- One of a pair that guides a 10 kg battery into a drone's box and keeps it from shifting or jumping.
- Datum: the box's centre line, mid-length, on top of its floor.
- The battery is 180 mm wide, 250 long and 140 high, and slides in along the floor. Its handle takes up the middle 120 mm of its top.
- It must meet a plug at the far end, so side and top play may not pass 1 mm.
- Three M4 studs stand in the floor, 105 mm off centre, at mid-length and 80 mm either way.
- The box's end walls are 148.8 mm from mid-length.
- A rebound lifts the battery with 100 N per side.
- Gloved crews change it in a hurry.
- 200 a year, left and right alike.

The job needs a side guide, a hold-down and a foot, which a Z bent from 2 mm 5052-H32 gives in one piece. The wall stands 90.5 mm off centre and the lip 140.5 mm up, so the battery has 0.5 mm of play at each face. The lip reaches 16 mm inward and stays clear of the handle.

The wall is plain. In 1.2 mm sheet, two windows of 90 × 104 mm would save 150 g a rail and leave three 20 mm strips. With 100 N at the lip's edge they would see 100 × 16.6 ÷ 14.4 mm³ = 115 MPa, against a yield of about 193.

Such strips are strong enough, but far too limp. Under that load they would turn by 1660 × 104 ÷ (70,000 × 8.64 mm⁴) = 0.29 rad, which lifts the lip's edge by 4.7 mm and swings the lip out by about 20 mm. Only 15.5 mm of it cover the battery, which could then jump out. The plain 2 mm wall turns by 1700 × 140 ÷ (70,000 × 160 mm⁴) = 0.021 rad. That lifts the lip's edge by about 0.4 mm and swings the lip out by 0.021 × 70 = 1.5 mm, so 14 mm of it still cover the battery.

Both ends of the lip flare up by 20°, to catch a battery that comes in high. Since both ends have them, one shape serves left and right. The foot's holes are 5 mm on 4 mm studs, so the rail can be set to the battery before its nuts are tightened.

A gloved hand on its way to the handle passes close by the flares' free corners, and square ones could cut it. They are rounded to 5 mm, and all edges are deburred.

The model, in build123d:

```python
"""Battery rail. Flared at both ends, so that it fits either side. z counts from the ground; the floor's top is at 731."""

import math
from build123d import *

CLEAR = {3: 3.4, 4: 4.5, 5: 5.5, 6: 6.6}
BOX_LOW = 731
RAIL_T = 2  # with a plain wall, stiff enough to keep the lip over the battery
BATTERY = (180, 250, 140)
RAIL_PLAY, RAIL_L, RAIL_LIP, FLARE_START, FLARE_L, FLARE_ANGLE, FLARE_R = 0.5, 240, 16, 124, 22, 20, 5  # the lip flares at both ends
RAIL_STUDS = [(105, -80), (105, 0), (105, 80)]
DOWN = (Align.CENTER, Align.CENTER, Align.MAX)
Z = Vector(0, 0, 1)


def polar(r, angle):
    return r * math.cos(math.radians(angle)), r * math.sin(math.radians(angle))


def bore(d, deep, chamfer=0.0):
    """A hole down from each current place, with a lead-in."""
    Cylinder(d / 2, deep, align=DOWN, mode=Mode.SUBTRACT)
    if chamfer:
        Cone(d / 2, d / 2 + chamfer, chamfer, align=DOWN, mode=Mode.SUBTRACT)


def corner(sketch, x, y):
    return sketch.vertices().sort_by_distance((x, y, 0))[0]


def outline(points):
    """A polygon; a third number rounds that corner."""
    area = sum(a[0] * b[1] - a[1] * b[0] for a, b in zip(points, [*points[1:], points[0]]))
    with BuildSketch() as s:
        Polygon(*[p[:2] for p in (points if area > 0 else points[::-1])], align=None)
        for p in points:
            if len(p) > 2 and p[2]:
                fillet(corner(s, *p[:2]), p[2])
    return s.sketch


def beside(points, by, closed=False):
    """The corners of a line that runs to the left of the given one."""
    ps = [Vector(*p[:2]) for p in points]
    lefts = [Z.cross((b - a).normalized()) for a, b in zip(ps, ps[1:] + ps[:closed])]
    pairs = zip([lefts[-1 if closed else 0], *lefts], lefts if closed else [*lefts, lefts[-1]])
    return [tuple(p + (a + b) * (by / (1 + a.dot(b))))[:2] for p, (a, b) in zip(ps, pairs)]


def bent(plane, points, thick, radii):
    """Section of a bent sheet: points follow one face, the sheet lies to their left; radii are inside ones."""
    far = beside(points, thick)
    lefts = [(b[0] - a[0]) * (c[1] - b[1]) > (b[1] - a[1]) * (c[0] - b[0]) for a, b, c in zip(points, points[1:], points[2:])]
    near = [points[0], *[(*p, r + thick * left) for p, r, left in zip(points[1:], radii, lefts)], points[-1]]
    far = [far[0], *[(*p, r + thick * (not left)) for p, r, left in zip(far[1:], radii, lefts)], far[-1]]
    return plane * outline(near + far[::-1])


RAIL_X, RAIL_TOP = BATTERY[0] / 2 + RAIL_PLAY, BOX_LOW + BATTERY[2] + RAIL_PLAY
RAIL_BEND = (Plane.XZ, [(RAIL_X - RAIL_LIP, RAIL_TOP), (RAIL_X, RAIL_TOP), (RAIL_X, BOX_LOW), (RAIL_X + 22, BOX_LOW)], RAIL_T, [RAIL_T] * 2)
FLARE_W = RAIL_LIP - 2 * RAIL_T


def plain_rail():
    with BuildPart() as p:
        extrude(bent(*RAIL_BEND), amount=RAIL_L / 2, both=True)
        with Locations([(x, y, BOX_LOW + RAIL_T) for x, y in RAIL_STUDS]):
            bore(CLEAR[4] + 0.5, RAIL_T)
    return p.part


run, rise = polar(FLARE_L, FLARE_ANGLE)
line = [(RAIL_L / 2, RAIL_TOP), (FLARE_START, RAIL_TOP), (FLARE_START + run, RAIL_TOP + rise)]
with BuildPart() as flare:
    extrude(bent(Plane.YZ.offset(RAIL_X - RAIL_LIP), line, RAIL_T, [RAIL_T]), amount=FLARE_W)
    fillet(flare.faces().sort_by(Axis.Y)[-1].edges().filter_by(Axis.X, reverse=True), FLARE_R)  # hands pass close by; deburr all edges too
    mirror(about=Plane.XZ)
with BuildPart() as p:
    add([plain_rail(), flare.part])

result = p.part
```
